Battery switchgear in a low cart sits on one removable plate. Datum: the plate's centre; x across the cart, y along.
- Two welded bearers, 12.7 mm high, at x ±135, tapped M5 at y ±55.
- Room: x -148 to 154, and y -68 to 75 between two gearmotors.
- Units, each held by two M4 through ears 3 mm thick: fuse (x -122, -26; y 35), isolator (x -122, -26; y -23), distribution block (x -11, 45; y 0), contactor (x 59, 121; y 0), control fuse (x 60, 122; y -50), precharge module (x 60, 122; y 48).
- They weigh 1.1 kg together. The contactor's coil gives off 6 W in a closed space.
- No nuts underneath: nobody can reach them.
- 100 a year.

With no access from below, every unit has to screw into the plate itself. That sets the thickness: 4.76 mm gives M4 a little more than one diameter of thread, and the M4 x 8 screws barely show underneath, well clear of the floor.

The load is trivial, so heat picks the material. Aluminium 5052 spreads the coil's 6 W over the whole plate, and it needs no paint.

The plate is 286 x 128 mm with 5 mm corners, which covers all the units, lies on both bearers and leaves at least 4 mm to everything around it. It is laser cut, and twelve M4 holes are drilled and tapped in a jig. Four 5.5 mm holes take the M5 screws into the bearers, so the switchgear is wired on the bench and lowered in as one piece.

The part in OpenSCAD (millimetres):

```openscad
// Middle plate.

$fn = 96;

T_MOUNT = 4.76;
CLEARANCE_M5 = 5.5;
TAPPED = 4;
MOUNT_W = 128;
MOUNT_R = 5;
MOUNT_SCREW_Y = 55;
MOUNT_CENTRE = [192, 5];
MOUNT_LENGTH = 286;
MOUNT_BEARERS = 135;
EAR = 6;
UNITS = [  // place, case length
    [[118, 40], 84],   // Fuse
    [[118, -18], 84],  // Isolator
    [[209, 5], 44],    // Terminal block
    [[282, 5], 50],    // Contactor
    [[283, -45], 50],  // Control fuse
    [[283, 53], 50],   // Precharge module
];
SIDES = [-1, 1];

module unit_screws(place, length) {
    for (s = SIDES)
        translate(place - MOUNT_CENTRE + [s * (length / 2 + EAR), 0])
            circle(d = TAPPED);
}

module mount_screws() {
    for (a = SIDES, b = SIDES)
        translate([a * MOUNT_BEARERS, b * MOUNT_SCREW_Y])
            circle(d = CLEARANCE_M5);
}

module plate() {
    linear_extrude(height = T_MOUNT)
        difference() {
            offset(r = MOUNT_R)
                square([MOUNT_LENGTH - 2 * MOUNT_R, MOUNT_W - 2 * MOUNT_R], center = true);
            mount_screws();
            for (unit = UNITS)
                unit_screws(unit[0], unit[1]);
        }
}

plate();
```
